A countersunk M6 x 20 bolt (head 13.44 mm, 90 degrees) pulls a laminated leaf spring, 4.2 mm thick, up against the ankle of a prosthetic foot. The laminate can't take the head directly, so a part has to go between.

The same part is struck from below by a rubber bumper at every step, with up to 2.2 kN. Nothing sharp or proud may face the rubber.

Measured from the bolt's axis, two other bolts sit 14 mm behind and 8.5 mm to either side, with 12 mm washers on the same laminate. The bolt clamps with 8 kN and must still reach at least 11 mm beyond the laminate. The hole in the laminate is 6.2 mm. The place is damp and salty. We build 800 feet a year.

The neighbouring washers start 16.4 - 6 = 10.4 mm from the axis, so I take a disc of 20 mm diameter, nearly all the room there is. With its edge rounded to 1.5 mm it still bears from radius 3.2 to 8.5 mm. That is about 195 mm², so 8 kN presses the laminate with 41 MPa.

The thickness is 4 mm. The countersink alone needs 3.6 mm, and the bolt keeps 11.9 mm beyond the laminate. The sink is cut 0.1 mm deeper than the head, so the bolt never stands proud of the face that the rubber hits. The lower edge has the same 1.5 mm radius, so the bumper folds over it without being cut. The mouth of the countersink faces the rubber too, and a bare corner there would be a sharp ring 13.64 mm across, so it has a radius of 0.3 mm. That ends 0.09 mm below the face, and the head starts at 0.1 mm, so the head keeps its whole seat.

It is turned from 303 stainless for the damp, and blackened. The bearing face is finished in a second chucking.

The part in FreeCAD (millimetres):

```python
"""Anvil washer."""

import math

import FreeCAD as App
import Part
from FreeCAD import Vector

anvil_d, anvil_t, anvil_edge_r, anvil_hole, sunk_head_d, sunk_depth = 20, 4, 1.5, 6.4, 13.44, 0.1
sink_rim_r = 0.3  # the countersink's mouth faces the rubber; a larger radius would eat into the head's seat


def rounded(*corners):
    """A polygon through (x, z), or (x, z, r) where the corner has a radius."""
    points = [Vector(c[0], 0, c[1]) for c in corners]
    bends = []
    for i, corner in enumerate(corners):
        p = points[i]
        if len(corner) == 3:
            r = corner[2]
            back = (points[i - 1] - p).normalize()
            ahead = (points[(i + 1) % len(points)] - p).normalize()
            half = back.getAngle(ahead) / 2
            setback = r / math.tan(half)
            middle = p + (back + ahead).normalize() * (r / math.sin(half) - r)
            bends.append((p + back * setback, middle, p + ahead * setback))
        else:
            bends.append((p,))

    edges = []
    for i, bend in enumerate(bends):
        edges.append(Part.LineSegment(bends[i - 1][-1], bend[0]).toShape())
        if len(bend) == 3:
            edges.append(Part.Arc(*bend).toShape())
    return Part.Face(Part.Wire(edges))


def anvil_section():
    """z = 0 is the face that bears on the laminate; z points down in the foot, toward the rubber."""
    hole, r, sink = anvil_hole / 2, anvil_d / 2, sunk_head_d / 2 + sunk_depth
    return rounded((hole, 0), (r, 0, anvil_edge_r), (r, anvil_t, anvil_edge_r), (sink, anvil_t, sink_rim_r), (hole, anvil_t + hole - sink))


washer = anvil_section().revolve(Vector(0, 0, 0), Vector(0, 0, 1), 360)

result = washer
Part.show(result)
```
